The upper end of an upright alumina plasma tube needs a vacuum-tight closure that also lets in the process gas; the tube is 158 mm long with an outside diameter of 50 mm, runs at up to 150 °C and is supported at its foot. With the datum on the tube's axis at the top of the sheet roof on which the closure stands, the tube ends at z = 16 mm, posts with M5 threads stand under the 2 mm roof at (±55.15, ±55.15), a gas fitting with an M10x1 stud 7 mm long comes from above, and a thermal switch with an M6 thread and a 4 mm probe with a sprung tip, 39 mm long from its shoulder as fitted, must touch the tube's side near the seal. Fluorine gas passes inside, the atmosphere presses down with about 200 N, and 60 are needed a year.

The cap must seal a hot ceramic tube without squeezing it endwise. I mill it from 6061 and hard-anodise it against fluorine.

- **End play:** the bore is 16.4 mm deep, 0.4 mm more than the tube enters. Heating by 130 K lengthens the tube by 158 x 130 x 8e-6 = 0.16 mm.
- **Seal:** an O-ring of 3 mm cord lies in a groove round the tube and is squeezed 18%. It lets the tube slide.
- **Width:** 128 mm square. The flat side lies 64 mm from the axis, so the 39 mm probe just reaches the tube at 25 mm radius, 7 mm below the seal's middle.
- **Height:** 28 mm leaves a roof of 11.6 mm for the M10x1 gas port.
- **Screws:** four M5 x 30 in counterbores enter the posts by 9 mm.

The model, in FreeCAD:

```python
"""Source cap. It leaves the tube 0.4 of end play to grow in."""

from math import cos, radians, sin
import FreeCAD as App
import Part
from FreeCAD import Vector

CLEAR = {3: 3.4, 4: 4.5, 5: 5.5, 6: 6.6, 8: 9}
CORD = 3
GAS_PORT = (10, 1)
SOURCE_CAP_HALF, SOURCE_CAP_H, SOURCE_CAP_SEAT, SOURCE_SEAL_Z, CUT_OUT_Z = 64, 28, 19, 12, 5
AXES = {"Y": Vector(0, 1, 0), "Z": Vector(0, 0, 1)}


def circle_of(d, count, start=0):
    turns = [radians(start + 360 * k / count) for k in range(count)]
    return [(d / 2 * cos(a), d / 2 * sin(a)) for a in turns]


def bore(shape, axis, d, start, end, at=((0, 0),)):
    for u, v in at:
        base = Vector(u, start, v) if axis == "Y" else Vector(u, v, start)
        shape = shape.cut(Part.makeCylinder(d / 2, end - start, base, AXES[axis]))
    return shape


def rod_groove(shape, rod, level, cord=CORD):
    """A groove in a bore, round a rod or tube of that diameter."""
    return bore(shape, "Z", rod + 1.64 * cord, level - 0.65 * cord, level + 0.65 * cord)


SOURCE_POSTS = circle_of(156, 4, 45)

half = SOURCE_CAP_HALF
part = Part.makeBox(2 * half, 2 * half, SOURCE_CAP_H, Vector(-half, -half, 0))
part = part.makeFillet(8, [e for e in part.Edges if e.BoundBox.ZLength > SOURCE_CAP_H / 2])
part = bore(part, "Z", 50.2, 0, SOURCE_SEAL_Z + 4.4)
part = bore(part, "Z", GAS_PORT[0], 0, SOURCE_CAP_H)
part = bore(part, "Z", CLEAR[5], 0, SOURCE_CAP_H, SOURCE_POSTS)
part = bore(part, "Z", 10, SOURCE_CAP_SEAT, SOURCE_CAP_H, SOURCE_POSTS)
part = bore(part, "Y", 5, -half, 0, [(0, CUT_OUT_Z)])
part = bore(part, "Y", 6, -half, 12 - half, [(0, CUT_OUT_Z)])
part = rod_groove(part, 50, SOURCE_SEAL_Z)

result = part
Part.show(result)
```
